Closing the top of a tape module 146 mm wide and 208 mm long, this part also keeps a sliding plate and three gears from lifting; nothing may stand above z = 41.3, because the module slides into bays. Measured from the module's middle, the bezel's back and the underside, the sliding plate's top is at z = 40.6, the right wall ends at z = 40.7, and the left wall at z = 24 as far as y = 70 and at 33.5 behind that; two notches in its low part, at y = 35 to 48 and y = 66 to 70, go down to z = 19. M2.5 threads lie in bosses 38.3 high at (65, 15), (65, 66), (65, 196), (-65, 196) and (-65, 116), the bezel's two 8 mm wide barbs catch at y = 10, x = -56 and 33, and a screwdriver must reach a shaft at (58.9, 95.3); 20,000 a year are needed.

Only 0.7 mm lies between the sliding plate and the height limit, so the cover is 0.6 mm galvanised steel, stamped in a progressive die. That leaves the plate 0.1 mm of play.

Screw heads 2.1 mm high would stand out of the bay's limit, so each screw sits in a dimple 2.4 mm deep with 45 degree sides. Its underside lands on the boss at z = 38.3, and the head ends 0.3 mm below the top.

The left edge folds down to close the open side. The flange reaches z = 24.5 as far as y = 68, and z = 34 behind that, so it stops 0.5 mm above most of the wall. The two notches stay open below it, and from y = 68 to 70 a gap 2 mm wide is left open up to z = 34. Before the die is made, the deep part of the flange must be carried on to y = 69.5, which leaves 0.5 mm to the step in the wall. It also stiffens that edge.

Two windows 9 mm wide take the bezel's barbs with 0.25 mm of play at the catching edge. A 4.5 mm hole lets the screwdriver through to the shaft.

The part in CadQuery (millimetres):

```python
"""Top cover."""

from math import cos, radians, sin
import cadquery as cq

COVER_T = 0.6
MODULE_W = 146
MODULE_L = 208
MODULE_H = 41.3
polar = lambda at, r, angle: (at[0] + r * cos(radians(angle)), at[1] + r * sin(radians(angle)))
WALL_TOP = MODULE_H - COVER_T
LEFT_TOP = 33.5
DIMPLE_D, DIMPLE_H = 6.4, 2.4
COVER_SCREWS = [(65, 15), (65, 66), (65, 196), (-65, 196), (-65, 116)]
TOP_SNAP_XS = (-56, 33)
TOP_SNAP_Y = 10
LEADER_PIN = (35.7, 97.5)
DROP = 5
CAM_YS = (37, 68)
CAM_Z = 21
TOOTH = 0.8
PINION_N = 20
SECTOR_N = 32
CATCH_L = 11.5
CATCH_ANGLE = 58
MESH = -35
GRABBER = polar(LEADER_PIN, CATCH_L, CATCH_ANGLE)
PINION = polar(GRABBER, TOOTH * (PINION_N + SECTOR_N) / 2 + 0.1, MESH)


def folded(end, low):
    """The bent left edge of the sheet, from the front to y = end and down to z = low."""
    return (
        cq.Workplane("XZ", origin=(0, end, 0))
        .moveTo(2 - half, MODULE_H)
        .lineTo(2 * COVER_T - half, MODULE_H)
        .tangentArcPoint((-half, MODULE_H - 2 * COVER_T), relative=False)
        .lineTo(-half, low)
        .lineTo(COVER_T - half, low)
        .lineTo(COVER_T - half, MODULE_H - 2 * COVER_T)
        .tangentArcPoint((2 * COVER_T - half, WALL_TOP), relative=False)
        .lineTo(2 - half, WALL_TOP)
        .close()
        .extrude(end - 0.3)
    )


def dimples(z):
    """Cones down from z, one for the head of each M2.5 screw."""
    cone = cq.Solid.makeCone(
        DIMPLE_D / 2 + DIMPLE_H, DIMPLE_D / 2, DIMPLE_H, cq.Vector(0, 0, 0), cq.Vector(0, 0, -1)
    )
    return (
        cq.Workplane("XY", origin=(0, 0, z))
        .pushPoints(COVER_SCREWS)
        .eachpoint(lambda loc: cone.moved(loc), useLocalCoordinates=True)
    )


half = MODULE_W / 2
cover = cq.Workplane("XY", origin=(2 * COVER_T - half, 0.3, WALL_TOP)).box(
    MODULE_W - 2 * COVER_T - 0.4, MODULE_L - 0.8, COVER_T, centered=False
)
for end, low in ((CAM_YS[1], CAM_Z + DROP - 1.5), (MODULE_L - 0.5, LEFT_TOP + 0.5)):
    cover = cover.union(folded(end, low))

snaps = (
    cq.Workplane("XY", origin=(0, 0, WALL_TOP))
    .pushPoints([(x, TOP_SNAP_Y + 1.875) for x in TOP_SNAP_XS])
    .rect(9, 4.25)
    .extrude(COVER_T)
)
cover = cover.cut(snaps)

screw_holes = (
    cq.Workplane("XY", origin=(0, 0, WALL_TOP))
    .pushPoints(COVER_SCREWS)
    .circle(2.9 / 2)
    .extrude(-DIMPLE_H)
)
cover = cover.union(dimples(WALL_TOP)).cut(dimples(MODULE_H)).cut(screw_holes)

# for the screwdriver that turns the shaft
cover = cover.cut(
    cq.Workplane("XY", origin=(*PINION, WALL_TOP)).circle(4.5 / 2).extrude(COVER_T)
)

result = cover
```
